Both ends of a link in a pressure gauge's movement need a pivot that also keeps the link from coming off, which makes 6,000 pivots a year for 3,000 gauges. The nickel silver link is 0.5 mm thick with 1.2 mm holes, and each pivot is fixed for good in a 0.5 mm hole through 0.5 mm sheet, at one end the sensing tube's lug, at the other a toothed sector that can shift 0.1 mm either way along its axis. The link swings up to 55 degrees with a load of 2 N, dry, at -40 to 60 C; measured from the sheet's front face a fixed plate stands 1.1 mm away, and the case wall comes within 1.2 mm of the pivot's centre.

One stepped pin does the whole job: a head, a journal and a foot that is riveted over behind the sheet. It is turned from 304, which runs dry in nickel silver and is soft enough to rivet.

- The journal is 1.16 mm, with 0.04 mm of play in the link. Its step seats the pin on the sheet around the 0.5 mm hole.
- It is 0.7 mm long for a 0.5 mm link. The 0.2 mm of float takes up the sector's shift.
- The 1.8 mm head overlaps the link's hole by 0.3 mm all round. At 0.2 mm thick it ends 0.9 mm from the sheet, and stays 0.1 mm short of the fixed plate when the sector shifts toward it.
- The foot is spun out to only 0.9 mm. That takes little force, so the journal keeps its size.

With the link against the head, the foot's neck sees at most 2 x 0.45 = 0.9 N·mm, or 0.9 / 0.0123 = 73 MPa.

CAD program (OpenSCAD, mm):

```openscad
// Link pin.

$fn = 96;

eps = 0.01;

PLAY = 0.04;
SECTOR_T = 0.5;
LINK_T = 0.5;
LINK_HOLE = 1.2;
LINK_FLOAT = 0.2;
PIN_D = 0.5;
PIN_HEAD_D = 1.8;
PIN_HEAD_H = 0.2;
PIN_STAKE_D = 0.9;  // spun over, and smaller than the journal, which so keeps its size
PIN_STAKE_H = 0.15;

module pin() {
    // runs into the journal and the stake
    translate([0, 0, -SECTOR_T - eps])
        cylinder(d = PIN_D, h = SECTOR_T + 2 * eps);
    // runs into the head
    cylinder(d = LINK_HOLE - PLAY, h = LINK_T + LINK_FLOAT + eps);
    translate([0, 0, LINK_T + LINK_FLOAT])
        cylinder(d = PIN_HEAD_D, h = PIN_HEAD_H);
    // riveted over
    translate([0, 0, -SECTOR_T - PIN_STAKE_H])
        cylinder(d = PIN_STAKE_D, h = PIN_STAKE_H);
}

pin();
```
